We need the back half of a robot hand's palm skin, 500 a year, for dry indoor use. It takes knocks but no working load, and must lift straight off backwards for service.

Datum: wrist face z = 0, x toward the thumb, y out of the palm. It meets the palm cover on a seam whose line runs from y = 3 at z = 4 to y = 7.7 at z = 122; the arched top cuts it off near z = 110 on the little finger's side and z = 114 on the thumb's. Seam ends in x: −29/23 at z 3, −35.5/34 at 24, −43.7/39.5 at 42, −47.4/43.8 at 66, −43/42.4 at 122. The wrist is 52 mm round. Inside it the wrist flange's rim, 47.6 mm across, stands from z = 4.8 to 6.

Four frame posts, 4.6 mm across, end at y = −10.5, at (x, z) = (21.5, 106), (−19.4, 106), (−33.5, 36), (2, 36.4). A 2.2 mm tapping screw comes 7.3 mm out of each. Board parts reach y = −15, and a cable loop y = −19 near z 30. At the top, the other cover's deck starts at y = −9.8, x −39.6 to 39.1, arched at radius 135 with its crown at (5, 118.1).

The cover has to close the back, clear the wiring and come off in one straight pull. I mould it in PC-ABS, which takes knocks, with a 1.6 mm wall. Everything draws along y: the arched skin leans in for draft and the end faces slope, so the tool needs no side cores.

Four bosses run inward to the posts at y = −10.5. They are 4.6 mm across there and thicken toward the skin. Their pilots start at 1.85 mm and narrow with depth so that the core pins release. Three stop about 1.9 mm short of the outside. At (−33.5, 36), though, the skin curves away, and the edge of a pilot made by the same rule would come within 0.8 mm of it. That pilot ends 1 mm sooner, 8.3 mm deep, which leaves about 1.4 mm; its screw needs 7.3 mm. So no screw shows on the back.

The top wall stops at y = −10 as a ledge, its crown 0.8 mm above the neighbouring deck, so a small mismatch reads as a step and not as a bad joint. From x = 15 toward the thumb its edge runs back to y = −13 near x = 35, and there the joint is a gap of up to 3 mm behind the deck's edge. The ledge blends into the skin at 1.5 mm outside and 1 mm inside. The back bulges to about y = −26, which leaves some 5 mm behind the cable loop.

The model, in build123d:

```python
"""Back cover."""

import functools
import math
from bisect import bisect
from itertools import accumulate
from build123d import *

LEAD_IN = 0.3
M2_CLEAR = 2.4
TAPPING_PILOT, BOSS = 1.8, 4.6  # for 2.2 mm screws in plastic
DRAFT, SHUT_OFF = 1, 2.2  # degrees: on moulded walls, and where the mould's halves shut on each other
PALM = [  # z, little finger's side, thumb's side, back, front, fullness of back and of front
    (3, -29, 23, -23, 29, 2, 2), (14, -30.5, 28, -24, 29.5, 2.3, 2.8), (24, -35.5, 34, -25, 29, 2.8, 3.6),
    (34, -41, 37, -26, 27, 3.5, 3.6), (42, -43.7, 39.5, -26.4, 21.5, 4, 3.7), (52, -46, 41.5, -26.4, 15, 4.4, 4.2),
    (66, -47.4, 43.8, -25.7, 13, 4.8, 5), (94, -46.7, 43.5, -23.5, 13, 5.7, 5), (122, -43, 42.4, -19.7, 13, 7.5, 5)]
WRIST, PALM_BOTTOM, SEAM_SLOPE = (-3, 3), 4, 0.04
BACK_WALL = 1.6
ARCH, ARCH_R = (5, 118.9), 135
LEDGE, LEDGE_SIDES, LEDGE_CORNER, LEDGE_BLEND = -10, (-40, 39.6), -13, 1.5
LEDGE_ROOT = 1  # the radius inside, where the ledge meets the back's wall
POST_Y = -10.5
COVER_POSTS = [(21.5, 106), (-19.4, 106), (-33.5, 36), (2, 36.4)]
PILOT_SHORT = (0, 0, 1, 0)  # how much sooner each post's pilot ends: at the third the skin curves away


def tan(degrees):
    return math.tan(math.radians(degrees))


def plus(a, b, times=1):
    return a[0] + b[0] * times, a[1] + b[1] * times


def belt(*wheels):
    """The face inside a belt that runs anticlockwise round wheels (u, v, radius); a negative radius is a hollow, 0 a corner."""
    runs, edges = [], []
    for a, b in zip(wheels, wheels[1:] + wheels[:1]):
        heading = math.atan2(b[1] - a[1], b[0] - a[0]) + math.asin((a[2] - b[2]) / math.dist(a[:2], b[:2]))
        way = Vector(math.cos(heading), math.sin(heading))
        runs.append((*(Vector(w[:2]) + Vector(way.Y, -way.X) * w[2] for w in (a, b)), way))
    for (start, end, way), (following, _, _) in zip(runs, runs[1:] + runs[:1]):
        edges.append(Edge.make_line(start, end))
        if (following - end).length > 1e-6:
            edges.append(Edge.make_tangent_arc(end, way, following))
    return Face(Wire(edges))


def outline(*corners):
    """The face inside corners (u, v) or (u, v, radius), anticlockwise."""
    wheels = []
    for before, corner, after in zip(corners[-1:] + corners[:-1], corners, corners[1:] + corners[:1]):
        radius = corner[2] if len(corner) > 2 else 0
        a, b = ((Vector(p[:2]) - Vector(corner[:2])).normalized() for p in (before, after))
        centre = Vector(corner[:2]) + (a + b) * (radius / abs(a.cross(b).Z) if radius else 0)
        wheels.append((centre.X, centre.Y, math.copysign(radius, b.cross(a).Z)))
    return belt(*wheels)


def disc(centre, d):
    return Pos(*centre) * Face(Wire.make_circle(d / 2))


CUT, KEEP = Mode.SUBTRACT, Mode.INTERSECT


def across(sketch, x0, x1=None, mode=Mode.ADD):
    """Extrudes a side sketch (y, z) from x0 to x1, or x0 wide about the middle."""
    x0, x1 = (-x0 / 2, x0 / 2) if x1 is None else (x0, x1)
    return extrude(Plane.YZ.offset(x0) * sketch, x1 - x0, dir=(1, 0, 0), mode=mode)


def upright(sketch, z0, z1, mode=Mode.ADD):
    """Extrudes a plan sketch (x, y) from z0 to z1."""
    return extrude(Plane.XY.offset(z0) * sketch, z1 - z0, dir=(0, 0, 1), mode=mode)


def tapered(first, y0, last, y1, mode=Mode.ADD):
    """A drafted feature between two front sketches."""
    return loft([Plane.XZ.offset(-y0) * first, Plane.XZ.offset(-y1) * last], ruled=True, mode=mode)


def turned(profile, at=(0, 0, 0), along=(0, 0, 1), mode=Mode.ADD):
    """Revolves a closed profile of (diameter, length) about an axis."""
    plane = Plane(at, z_dir=along)
    points = [plane.from_local_coords((d / 2, 0, z)) for d, z in profile]
    return revolve(Face(Wire.make_polygon(points)), Axis(at, along), mode=mode)


def bow(z, x0, x1, foot, crown, power):
    """An arch at height z from (x1, foot) over the crown to (x0, foot). power: 2 an ellipse, 6 nearly square. Its sides lean in for draft."""
    middle, half, high = (x0 + x1) / 2, (x1 - x0) / 2, crown - foot
    lean = 1.5 * tan(DRAFT) * abs(high)
    turns = [k * math.pi / 400 for k in range(401)]
    rise = [math.sin(t) ** (2 / power) if 0 < k < 400 else 0 for k, t in enumerate(turns)]
    fine = [(middle + (half - lean * r) * math.copysign(abs(math.cos(t)) ** (2 / power), math.cos(t)), foot + high * r) for t, r in zip(turns, rise)]
    run = [0, *accumulate(math.dist(a, b) ** 0.75 for a, b in zip(fine, fine[1:]))]
    spots = [(bisect(run, s := run[-1] * k / 16) - 1, s) for k in range(1, 16)]
    inner = [plus(fine[i], plus(fine[i + 1], fine[i], -1), (s - run[i]) / (run[i + 1] - run[i])) for i, s in spots]
    points = [Vector(*p, z) for p in (fine[0], *inner, fine[-1])]
    ways = [Vector(-lean, way * high).normalized() * (points[1] - points[0]).length for way in (1, -1)]
    return Edge.make_spline(points, ways, parameters=list(range(17)), scale=False)


def half_section(z, x0, x1, foot, crown, power):
    return Wire([bow(z, x0, x1, foot, crown, power), Edge.make_line((x0, foot, z), (x1, foot, z))])


def blend(rows, count, sizes=2):
    """Rows at even steps, on curves that pass through the given ones and never overshoot them."""
    steps = [math.hypot(b[0] - a[0], max(abs(v - u) for u, v in zip(a[1 : sizes + 1], b[1:]))) for a, b in zip(rows, rows[1:])]
    rates = [[(v - u) / h for u, v in zip(a, b)] for a, b, h in zip(rows, rows[1:], steps)]
    slopes = [rates[0], *([2 * p * q / (p + q) if p * q > 0 else 0 for p, q in zip(a, b)] for a, b in zip(rates, rates[1:])), rates[-1]]
    out = []
    for i in range(count):
        s, k = i * sum(steps) / (count - 1), 0
        while k < len(steps) - 1 and s > steps[k]:
            s, k = s - steps[k], k + 1
        t, h = s / steps[k], steps[k]
        weights = (1 + 2 * t) * (1 - t) ** 2, t * t * (3 - 2 * t), t * (1 - t) ** 2 * h, t * t * (t - 1) * h
        out.append([sum(w * v for w, v in zip(weights, values)) for values in zip(rows[k], rows[k + 1], slopes[k], slopes[k + 1])])
    return out


def sizes_at(rows, z):
    """A row's sizes at height z."""
    a, b = next(((a, b) for a, b in zip(rows, rows[1:]) if z <= b[0]), rows[-2:])
    return [u + (v - u) * (z - a[0]) / (b[0] - a[0]) for u, v in zip(a[1:], b[1:])]


def skin_at(x, half, foot, crown, power):
    """The height of an arch at x."""
    return foot + (crown - foot) * (1 - min(abs(x) / half, 1) ** power) ** (1 / power)


BACK = -1


def seam(z):
    """The y at which the two covers meet."""
    return WRIST[1] + (z - PALM_BOTTOM) * SEAM_SLOPE


def arch(y, drop, slope):
    """All that lies under the palm's arched top: at y it is that much lower than the ledge, and it rises toward the palm by that slope."""
    top = Plane((ARCH[0], y, ARCH[1] - drop), x_dir=(1, 0, 0), z_dir=(0, 1, tan(slope)))
    return Solid.make_cylinder(ARCH_R, 120, Plane(top.from_local_coords((0, ARCH_R, -60)), x_dir=(1, 0, 0), z_dir=top.z_dir))


@functools.cache
def palm_body(side, inset=0):
    """The back or the front half of the palm, a little past the seam."""
    rows, sections = blend(PALM, 24, 4), []
    for k, (z, *sizes) in enumerate(rows):
        before, after = rows[max(k - 1, 0)], rows[min(k + 1, len(rows) - 1)]
        x0, x1, back, front = (sizes[i] + (-1) ** i * inset * math.hypot(1, (after[i + 1] - before[i + 1]) / (after[0] - before[0])) for i in range(4))
        crown, power = (back, sizes[4]) if side == BACK else (front, sizes[5])
        sections.append(half_section(z, x0, x1, seam(z) - side * (0.2 + inset / 4), crown, power))
    return Solid.make_loft(sections)


def cover_side(side):
    """A cover from the side: from the seam out, and up from z = 4 at the seam."""
    corners = [(seam(PALM_BOTTOM), PALM_BOTTOM), (seam(PALM_BOTTOM) + side * 40, PALM_BOTTOM + 40 * tan(SHUT_OFF)), (side * 40, 130), (seam(130), 130)]
    return outline(*corners[::side])


def round_off_top(part):
    """Blends a cover's arched top into its skin."""
    top = part.faces().filter_by(GeomType.CYLINDER).sort_by(Axis.Z)[-1]
    fillet(top.edges().sort_by(SortBy.LENGTH)[-1], LEDGE_BLEND)


def back_cover_form(inset=0):
    with BuildPart() as part:
        across(cover_side(BACK), 120)
        add(arch(LEDGE, 0, SHUT_OFF), mode=KEEP)
        add(palm_body(BACK, inset), mode=KEEP)
        round_off_top(part)
    return part.part


left, right = LEDGE_SIDES
with BuildPart() as room:
    add(arch(LEDGE, BACK_WALL, DRAFT))
    upright(outline((left, LEDGE, 3), (19, LEDGE, 40), (right - 0.4, LEDGE_CORNER - 1, 4), (right + 0.4, 12), (left - 0.8, 12)), 100, 125)
    add(palm_body(BACK, BACK_WALL), mode=KEEP)
    underside = room.faces().filter_by(GeomType.CYLINDER).sort_by(SortBy.AREA)[-1]
    fillet(underside.edges().sort_by(SortBy.LENGTH)[-1], LEDGE_ROOT)
    for point in COVER_POSTS:
        tapered(disc(point, BOSS + 0.5), -30, disc(point, BOSS), POST_Y, CUT)
with BuildPart() as part:
    add(back_cover_form())
    add(room.part, mode=CUT)
    for (x, z), short in zip(COVER_POSTS, PILOT_SHORT):
        x0, x1, back, _, fullness, _ = sizes_at(PALM, z)
        depth = POST_Y - skin_at(x - (x0 + x1) / 2, (x1 - x0) / 2, seam(z), back, fullness) - BACK_WALL - 0.3 - short
        mouth = TAPPING_PILOT + 0.05
        turned([(0, 0), (M2_CLEAR, 0), (mouth, LEAD_IN), (mouth - depth * tan(1.1), depth), (0, depth)], (x, POST_Y, z), (0, -1, 0), CUT)

result = part.part
```
